A gate closes each end of the cargo bed. It is a welded aluminium frame of two round tubes, 30 mm in diameter, and must come out with a hex key when long goods are carried. You design the upright at each end of it.

Heights are from the gate's foot: tube axes at 76 and 245 mm. The upright lies flat against the bed's 2 mm side panel, which has 6.6 mm holes on the gate's centre line at 125 and 195 mm. Screws come from outside; nobody can hold a nut inside when the bed is loaded. A ledge on the panel begins 25 mm from the centre line.

Cargo of 300 kg may slide against the gate on a 30° slope, 736 N at each end, at worst all on the upper tube. Eighty a year, outdoors.

The nut that nobody can hold becomes part of the upright: two holes of 8.75 mm are for self-clinching M6 nuts, in line with the panel's holes. That wants a plate thick enough to grip them, and 6 mm of 5052-H32 also welds to the tubes.

The plate is 42 mm wide, which leaves 4 mm to the ledge, and 266 mm high. Its top is rounded by 20 mm corners, nearly concentric with the upper tube. The tubes sit in 30.3 mm holes with about 6 mm of metal at each side. They end 1 mm short of the outer face and are welded on the inner one, so that the upright lies flat against the panel.

With 736 N on the upper tube, 50 mm above the upper screw, the bending moment is 37 Nm. Across 42 by 6 mm that is 21 MPa. Laser cutting makes the outline and all holes, and the piece fits either side. Only the two holes for the nuts need a second step: the nuts want 8.75 mm, +0.08, which is closer than a laser surely holds in 6 mm plate. They are cut at 8 mm and drilled out to 8.75 mm before the nuts are pressed in.

CAD program (build123d, mm):

```python
"""Gate end, drawn lying flat: y is the height above the gate's foot, x runs from the centre line, z is the thickness."""

from functools import cache
from build123d import *

Z = (0, 0, 1)
WELD_GAP = 0.3
CLINCH = {5: 6.4, 6: 8.75}  # finished holes for self-clinching nuts; for M6 they are laser-cut at 8 and drilled out
RIB_T = 6
RIB_W = 42
BED_TUBE = 30
BED_TUBE_Z = (76, 245)
GATE_SCREWS = (125, 195)


def outline(points, plane=Plane.XY):
    """A face through (u, v) or (u, v, corner radius)."""
    if sum(a[0] * b[1] - b[0] * a[1] for a, b in zip(points, [*points[1:], points[0]])) < 0:
        points = points[::-1]
    with BuildSketch() as sketch:
        Polygon(*[p[:2] for p in points], align=None)
        for u, v, *radius in points:
            if radius:
                fillet(sketch.vertices().sort_by_distance((u, v, 0))[0], radius[0])
    return plane * sketch.sketch


def at(point, way=Z, x_way=None):
    """A place whose z axis points that way."""
    return Plane(origin=point, x_dir=x_way, z_dir=way).location


def rounds(points, d, length, way=Z, mode=Mode.ADD):
    """Cylinders that start at the points."""
    with Locations(*[at(p, way) for p in points]):
        Cylinder(d / 2, length, align=(Align.CENTER, Align.CENTER, Align.MIN), mode=mode)


def holes(points, d, depth, way=Z):
    rounds(points, d, depth, way, Mode.SUBTRACT)


def rib(inner):
    """An upright of the bed, which reaches so far inward from the middle of the tubes."""
    half, top = RIB_W / 2, BED_TUBE_Z[1] + RIB_W / 2
    with BuildPart() as part:
        extrude(outline([(-inner, 0), (half, 0), (half, top, half - 1), (-inner, top, min(inner - 1, 45))]), RIB_T)
        holes([(0, z, 0) for z in BED_TUBE_Z], BED_TUBE + WELD_GAP, RIB_T)
    return part.part


@cache
def make_bed_rib():
    return rib(RIB_W / 2)


@cache
def make_gate_end():
    with BuildPart() as part:
        add(make_bed_rib())
        holes([(0, z, 0) for z in GATE_SCREWS], CLINCH[6], RIB_T)
    return part.part


result = make_gate_end()
```
